A robot's spring pusher presses on a sliding needle guide through the top of a 5 mm rod, and this part forms that top. The rod has an M3 thread 7 mm deep in its end. At rest the end is level with a surrounding tube of 5.03 mm bore and 7 mm outside diameter, on which the part must hang; take this level as datum. The pusher's flat foot, 14 mm across, waits 19 mm above it and must be lifted by 2 mm. As a tool is picked up, the part arrives 8 mm off the foot's axis and slides under it, through a slot 12 mm wide. The force reaches 10 N. Production is 1200 a year.

The foot waits at 19 mm and has to rise by 2 mm, so the head stands 21 mm above the datum. It is turned from 303 stainless steel, because both the tube's end and the foot bear on it at every stroke.

The body is 8 mm across. That is wider than the tube, so the rod hangs safely, and it leaves 2 mm a side in the slot. A 1 mm chamfer leaves a flat top 6 mm across. Arriving 8 mm off axis, this flat reaches to 5 mm from the foot's centre, inside its 7 mm radius. The head therefore lifts the foot from below and never strikes its edge.

Underneath is an M3 stud 6 mm long, relieved next to the shoulder so that the shoulder seats. Two grooves run round the body. The narrower neck is 4.8 mm across and sees 10 / 18 = 0.6 MPa.

CAD program (OpenSCAD, mm):

```openscad
// Rod head.

$fn = 96;

SLEEVE_TOP = 12;
ROD_TOP = 33;

top = ROD_TOP - SLEEVE_TOP;

// Corners (radius, z) revolved about z.
rotate_extrude()
    polygon([
        [0, -6], [1.1, -6], [1.5, -5.6], [1.5, -1.5],
        [1.15, -1.5], [1.15, 0],
        [4, 0], [4, 10],
        [3.2, 10], [3.2, 12],
        [4, 12], [4, top - 8],
        [2.4, top - 8], [2.4, top - 3.5],
        [4, top - 3.5], [4, top - 1], [3, top], [0, top]
    ]);
```
